The machinery deck of a container carrier hangs under two lengthwise beams, set 700 mm either side of the centreline. Design the beam.

- It fits between two cross beams whose facing sides are 5,430 mm apart and 600 mm high.
- Deck joists attach to its underside, level with the cross beams' underside.
- The generator set with its hood, 3.5 t, stands 1,830 mm right of the centreline, so the right-hand beam takes more than its weight. With floors and other units, count on 80 kN spread along it.
- The hoist rope also squeezes the deck lengthwise with 74 kN per side, 660 mm above the cross beams' underside.
- Sagging under the machinery should stay below 5 mm.

Both sides use the same part: 80 a year. It stands in the open by the sea.

80 kN spread over 5.43 m gives 80 × 5.43/8 = 54 kNm with the ends taken as hinged. A 200 × 400 mm hollow section with 16 mm walls and rounded corners has a modulus of 1.72 million mm³, so bending adds up to 32 MPa. The rope's 74 kN squeeze adds about 4 MPa, and up to 20 more in bending, because the rope runs 460 mm above the beam's axis.

Sag matters more than strength. With 343 million mm⁴, the beam sinks about 2.3 mm at mid-length, and up to 1.7 mm more while the rope pulls, which is inside the 5 mm.

An open I-beam of that depth would be lighter, but the joists reach far out to one side and try to twist it. The closed section resists that. It is stock S355, sawn square to 5,430 mm and welded between the cross beams. The 400 mm depth stays within their 600 mm, and the flat underside takes the joists without packing.

The model, in FreeCAD:

```python
"""Long beam, drawn standing on end: its length runs along z and its depth along y, with the origin at its middle."""

import FreeCAD as App
import Part
from FreeCAD import Vector

LEG_Y = 2865
LEG_D = 300
LONG_W = 200
LONG_H = 400


def rounded_bar(w, h, radius, length):
    bar = Part.makeBox(w, h, length, Vector(-w / 2, -h / 2, -length / 2))
    corners = [e for e in bar.Edges if abs(e.BoundBox.ZLength - length) < 0.01]
    return bar.makeFillet(radius, corners)


def box_beam(w, h, wall, length):
    outside = rounded_bar(w, h, 2 * wall, length)
    inside = rounded_bar(w - 2 * wall, h - 2 * wall, wall, length)
    return outside.cut(inside)


def make_long_beam():
    return box_beam(LONG_W, LONG_H, 16, 2 * LEG_Y - LEG_D)


result = make_long_beam()
Part.show(result)
```
